A horizontal steel retort lies in a furnace at 950 °C. Near its rear end it rests on a pair of these parts, one on each side. Zero is on the brick hearth, straight below the retort's axis.

- Cold, the retort is Ø510, with its axis at height 321. Hot, its radius is 259.5, and its front fixing lets it rise here by about 5.
- It slides up to 20 mm along its axis as it grows.
- Retort and charge weigh 240 kg. Cold, the pair may carry all of it, 1.2 kN each; hot, a second pair further forward helps.
- Heating coils of Ø39 run along the hearth at 0 and ±230 sideways, axis at height 28. They must stay clear.
- The foot is cemented to the bricks.
- 30 a year, without costly tooling.

The retort is weakest at 950 °C, so I shape the saddle for the hot shell, with a radius of 259.5. If it were cut to the cold 255, the grown shell would ride on the saddles' outer edges. Cold, the shell touches only the inner edge, 70 mm above the hearth. As it grows it rises 4.6 mm and beds on the whole curve. Even with 1.2 kN on it, that is 1,200/(111 × 80) = 0.14 N/mm².

The pier stands from 45 to 175 mm beside the axis, which leaves 25 mm to the middle coil and 35 to the outer one. It is 118 high on the outside and 80 long.

Castable refractory stands the heat and the sliding steel. The section is the same all along, so the pier can be cast lying on its side in a simple open mould, then dried and fired. Turned round, the same piece serves the other side.

CAD program (OpenSCAD, mm):

```openscad
// Retort pier.

$fn = 720;

BAR = 40;
PLATE_T = 6;
CASE_Z0 = 650;
FLOOR_T = 3;
FLOOR_TOP = CASE_Z0 + FLOOR_T;
BOARD = 100;
FLOOR_BOARD = 40;
HEARTH_BOARD = 50;
HEARTH_FACING = 6;
BRICK_W = 114;
BRICK_H = 30;
ROOM_Y0 = PLATE_T + BAR + 2 * BOARD;
BED_Z = FLOOR_TOP + FLOOR_BOARD;
HEARTH_Z = BED_Z + HEARTH_BOARD + HEARTH_FACING + BRICK_H;
REST_YS = [ROOM_Y0 + 2.5 * BRICK_W, ROOM_Y0 + 7.5 * BRICK_W];
PIER_X0 = 45;
PIER_X1 = 175;
PIER_H = 118;
PIER_T = 80;
AXIS_Z = 1100;
RETORT_R = 250;
RETORT_T = 5;
RETORT_GROWTH = 4.5;
HOT_RETORT_R = RETORT_R + RETORT_T + RETORT_GROWTH;
RETORT_RISE = sqrt(pow(HOT_RETORT_R, 2) - pow(PIER_X0, 2)) - sqrt(pow(RETORT_R + RETORT_T, 2) - pow(PIER_X0, 2));

// Its saddle fits the hot retort. Cold, the retort lies on the rear pair only; as it grows, its axis tilts by a quarter
// of a degree about its front fixing, which yields to it, and it comes to lie on all four piers.
// Drawn lying on its end: x is sideways from the retort's axis, y is the height above the hearth, z runs along the retort.
module retort_pier(y) {
    linear_extrude(height = PIER_T, center = true)
        difference() {
            translate([PIER_X0, 0])
                square([PIER_X1 - PIER_X0, PIER_H]);
            translate([0, AXIS_Z - HEARTH_Z + RETORT_RISE * y / REST_YS[1]])
                circle(r = HOT_RETORT_R);
        }
}

retort_pier(REST_YS[1]);
```
